Four smooth discs on one shaft drag gas along spiral channels in the last stages of a turbopump, at 60,000 rpm, up to 90 °C and some millibar; that makes 6,000 a year. Each sits on a steel shaft ground to Ø14.045, and the discs must stand 8 mm apart without separate spacers. From the disc's mid-plane, the fixed vanes begin 1.75 away, on one side or both, and reach out to about Ø104, the stators' bore round the shaft is Ø32, where gas must pass from one face to the next, and the surrounding wall is Ø112.

Speed decides the material. At the bore, a flat disc of this diameter with a central hole would see about 0.83 × 2,810 × 6,283² × 0.0515² = 244 MPa, close to the yield of 6061-T6, before the shrink fit adds its share. So the disc is 7075-T6, and its hub is 8 long against a 2.5 thick web, which puts more than three times the section where the pull is highest. An R2 fillet joins the two.

The 8 long hubs butt against each other and so set the pitch. At Ø26 they leave a 3 mm wide ring inside the stators' bore for the gas. The 2.5 web runs 0.5 from the vanes, and the Ø103 rim covers nearly their full length.

The Ø14 bore is 0.045 smaller than the shaft, because spin and heat both open it. Turning gives parallel faces and a true bore, and the rotor is balanced as a whole afterwards.

The model, in OpenSCAD:

```openscad
// Drag disc.

$fn = 180;

DRAG_PITCH = 8;
DISC_T = 2.5;
DISC_HUB = 26;
ROTOR_D = 103;
DISC_BORE = 14;
HUB_FILLET = 2;
BORE_CHAMFER = 0.5;

// Points of an arc about c, from angle a to angle b.
function arc(c, r, a, b, steps = 24) =
    [for (i = [0 : steps]) let (t = a + (b - a) * i / steps) c + r * [cos(t), sin(t)]];

fillet_x = DISC_HUB / 2 + HUB_FILLET;
fillet_z = DISC_T / 2 + HUB_FILLET;

DISC_OUT = concat(
    [[DISC_HUB / 2, -DRAG_PITCH / 2]],
    arc([fillet_x, -fillet_z], HUB_FILLET, 180, 90),
    [[ROTOR_D / 2, -DISC_T / 2], [ROTOR_D / 2, DISC_T / 2]],
    arc([fillet_x, fillet_z], HUB_FILLET, 270, 180),
    [[DISC_HUB / 2, DRAG_PITCH / 2]]
);
DISC_IN = [
    [DISC_BORE / 2 + BORE_CHAMFER, -DRAG_PITCH / 2],
    [DISC_BORE / 2, -DRAG_PITCH / 2 + BORE_CHAMFER],
    [DISC_BORE / 2, DRAG_PITCH / 2 - BORE_CHAMFER],
    [DISC_BORE / 2 + BORE_CHAMFER, DRAG_PITCH / 2]
];

// Revolves an outline.
module turned(outside, inside) {
    rotate_extrude()
        polygon(concat(outside, [for (i = [len(inside) - 1 : -1 : 0]) inside[i]]));
}

turned(DISC_OUT, DISC_IN);
```
